Please design the bottom lid of a small diving drone's hull; we need one this year. Datum: centre of its outer face, z inward.

- Hull rim: flat, 112 mm outside, 89 mm opening. Eight M2.5 inserts at radius 52.2, from 22.5° in steps of 45°. A blind 3.3 mm hole for a locating pin at (52.2, 0).
- Circuit board inside, on M3 screws reaching 4.4 mm below it, at (±31, ±13), (-8.5, -24) and (0, 29.5).
- Four speed controllers hang 4.5 mm below the board. They must shed their heat through the lid, by 2 mm gap pads squeezed about 0.3 mm.
- Relief valve from outside at (0, 10): M8 x 0.75, thread 5.5 long, flange 14.

It must seal in fresh water at 2 m (0.02 MPa), and hold 0.05 MPa from inside. It is opened often.

Heat, sealing and a flat face together call for metal. I mill the lid from 6061-T6 and anodise it.

The floor is 1.2 mm thick, so that heat passes easily and weight stays low. With 0.05 MPa inside and a freely supported edge of 42.8 mm radius, it sees 1.24 x 0.05 x 42.8² / 1.2² = 79 MPa, well below yield.

The rim is 3.5 mm thick. Its groove, 2.0 deep, squeezes a 2.5 mm O-ring by a fifth. The groove's inner diameter of 92 stretches a 90 mm ring slightly, so it stays in place when the lid is off. A raised ring of 88.4 mm centres the lid in the opening.

Six bosses end 7.4 mm above the outer face: 1.2 of floor, 1.7 of squeezed pad and 4.5 of controller. Their holes stop 1.2 mm short of the outside, so no screw makes a leak path. The valve has a 5.5 mm high boss for its full thread. The eight rim screws are countersunk, and a pressed pin allows one position only.

The model, in CadQuery:

```python
"""Hull lid. Its outer face lies on z = 0, and z points into the hull."""

import math
import cadquery as cq

HULL_D = 112
HATCH_D = 89
LID_SCREWS = 8
LID_SCREW_R = 52.2
LID_SCREW_HEAD = 5.6
LID_SCREW_CLEAR = 2.9
RIM_HOLES = [(LID_SCREW_R * math.cos(a), LID_SCREW_R * math.sin(a)) for a in (2 * math.pi * (k + 0.5) / LID_SCREWS for k in range(LID_SCREWS))]
KEY_AT = (LID_SCREW_R, 0)
KEY_D = 3
KEY_PRESS = 0.02
PORT_M = 8
PORT_BOSS_D = 12
LID_T, LID_FLOOR_T, LID_CHAMFER = 3.5, 1.2, 0.5
SEAL_BORE = 92
GROOVE_W = 3.3
GROOVE_DEPTH = 2
PILOT_D, PILOT_WALL, PILOT_H, PILOT_CHAMFER = HATCH_D - 0.6, 1.4, 1.5, 0.4
LID_BOSS_D, LID_BOSS_H, LID_TAP_DEPTH, LID_DRILL_DEPTH = 7, 7.4, 5.2, 6.2
TRAY_SCREWS, BOARD_SCREWS = [(u, v) for u in (-31, 31) for v in (-13, 13)], [(-8.5, -24), (0, 29.5)]
VALVE_AT = (0, 10)
VALVE_L = 5.5

rim, pilot, groove = HULL_D / 2, PILOT_D / 2, SEAL_BORE / 2
lid = (
    cq.Workplane("XZ")
    .polyline([(0, 0), (rim - LID_CHAMFER, 0), (rim, LID_CHAMFER), (rim, LID_T), (groove + GROOVE_W, LID_T), (groove + GROOVE_W, LID_T - GROOVE_DEPTH),
               (groove, LID_T - GROOVE_DEPTH), (groove, LID_T), (pilot, LID_T), (pilot, LID_T + PILOT_H - PILOT_CHAMFER), (pilot - PILOT_CHAMFER, LID_T + PILOT_H),
               (pilot - PILOT_WALL, LID_T + PILOT_H), (pilot - PILOT_WALL, LID_FLOOR_T), (0, LID_FLOOR_T)])
    .close()
    .revolve(360, (0, 0, 0), (0, 1, 0))
)
bosses = cq.Workplane("XY").pushPoints(TRAY_SCREWS + BOARD_SCREWS).circle(LID_BOSS_D / 2).extrude(LID_BOSS_H)
valve_boss = cq.Workplane("XY").center(*VALVE_AT).circle(PORT_BOSS_D / 2).extrude(VALVE_L)

lid = (
    lid.union(bosses)
    .union(valve_boss)
    .faces(">Z")
    .workplane(origin=(0, 0, LID_BOSS_H))
    .pushPoints(TRAY_SCREWS + BOARD_SCREWS)
    .cboreHole(2.5, 3, LID_TAP_DEPTH, LID_DRILL_DEPTH)  # M3, blind
    .pushPoints([VALVE_AT])
    .hole(PORT_M)
    .pushPoints([KEY_AT])
    .hole(KEY_D - KEY_PRESS)
    .faces("<Z")
    .workplane(origin=(0, 0, 0))
    .pushPoints(RIM_HOLES)
    .cskHole(LID_SCREW_CLEAR, LID_SCREW_HEAD, 90)
)

result = lid
```
